Please design the bottom of a sealed steel vehicle hull. The datum is the middle of its level underside: x across, y along, z up.

- The side plates' inner faces stand at x ±321 and their outer faces at ±325. Their lower edges have notches 40.2 long at y -500, 0 and 500.
- The underside is level to y ±707, then rises at 28° to meet 3 mm S355 nose shells at y ±916, z 111.
- Two battery bearers lie on top along x ±50.25. Each is located by 9 mm pins at y ±372.
- A drain fitting with a 20 mm neck goes through the middle.

The hull is proved at 20 mbar inside. Frames stand on it at y ±444 and ±696. Outside there are stones, mud and water. The joints must be gas-tight. We need three a year.

The floor closes a gas-tight hull and takes knocks from stones, so I choose one piece of 3 mm S355, which also welds evenly to the nose shells. It is laser cut and folded up 28° at both ends with an 8 mm inside radius. That leaves no seam at the knees, where stones hit first.

At 20 mbar, a clamped strip across the 642 mm width sees 0.002 x 642²/(2 x 3²) = 46 MPa, far below the steel's 355.

The sheet fits between the side plates. Three 40 mm tabs on each side reach through to their outer faces, so the floor finds its place without a jig and can be welded there. Four 9.1 mm holes take the bearers' pins closely, and a 20.2 mm hole takes the drain's neck. Both are welded shut later.

The part in build123d (millimetres):

```python
"""Floor. The origin is at ground level, 200 below the middle of the level underside; x is across, y along and z up."""

import math
from build123d import *

HULL_W = 650
HULL_BOTTOM, BELLY_ANGLE = 200, 28
NOSE_Y = 895
NOSE_Z = 436
NOSE_R = 120
SIDE_T = 4
FLOOR_T = 3
BEND_R = 8
SHELL_LAP = 40
OUTER_X = HULL_W / 2
INNER_X = OUTER_X - SIDE_T
BEARER_PIN_Y = 372
DRAIN_NECK = 20
TAB_L = 40
TAB_YS = (-500, 0, 500)
WELD_PLAY = 0.2
PIN_HOLE = 9.1
PACK_X = 50.25


def way(degrees):
    return Vector(math.cos(math.radians(degrees)), math.sin(math.radians(degrees)))


NOSE_UNDER = Vector(NOSE_Y, NOSE_Z) + way(BELLY_ANGLE - 90) * NOSE_R
KNEE = NOSE_UNDER - way(BELLY_ANGLE) * ((NOSE_UNDER.Y - HULL_BOTTOM) / way(BELLY_ANGLE).Y)
BELLY_SEAM = NOSE_UNDER - way(BELLY_ANGLE) * SHELL_LAP


def flipped(point):
    return Vector(-point.X, point.Y)


def bent_section(points, thick, radius, plane):
    """The section of a bent sheet: one face runs through the points, the metal lies to their right, radius is inside each bend."""
    points = [Vector(p) for p in points]
    runs = [(b - a).normalized() for a, b in zip(points, points[1:])]
    rights = [Vector(r.Y, -r.X) for r in runs]
    mitres = [rights[0], *[(a + b) / (1 + a.dot(b)) for a, b in zip(rights, rights[1:])], rights[-1]]
    backs = [p + m * thick for p, m in zip(points, mitres)]
    with BuildSketch(plane) as section:
        with BuildLine():
            Polyline(*points, *backs[::-1], close=True)
        make_face()
        for face, back, before, after in zip(points[1:], backs[1:], runs, runs[1:]):
            inner, outer = (face, back) if before.cross(after).Z > 0 else (back, face)
            fillet(section.vertices().sort_by_distance(inner)[0], radius)
            fillet(section.vertices().sort_by_distance(outer)[0], radius + thick)
    return section.sketch


FLOOR_PINS = [(side * PACK_X, end * BEARER_PIN_Y) for side in (-1, 1) for end in (-1, 1)]


def tabs(plane, places):
    """Strips across the hull, whose ends go through the side plates."""
    with BuildSketch(plane) as strips:
        with Locations(*[(0, place) for place in places]):
            Rectangle(HULL_W, TAB_L)
    return strips.sketch


with BuildPart() as floor:
    extrude(bent_section([BELLY_SEAM, KNEE, flipped(KNEE), flipped(BELLY_SEAM)], FLOOR_T, BEND_R, Plane.YZ), INNER_X, both=True)
    extrude(tabs(Plane.XY.offset(HULL_BOTTOM), TAB_YS), FLOOR_T)
    with Locations(*FLOOR_PINS):
        Hole(PIN_HOLE / 2)
    Hole((DRAIN_NECK + WELD_PLAY) / 2)

result = floor.part
```
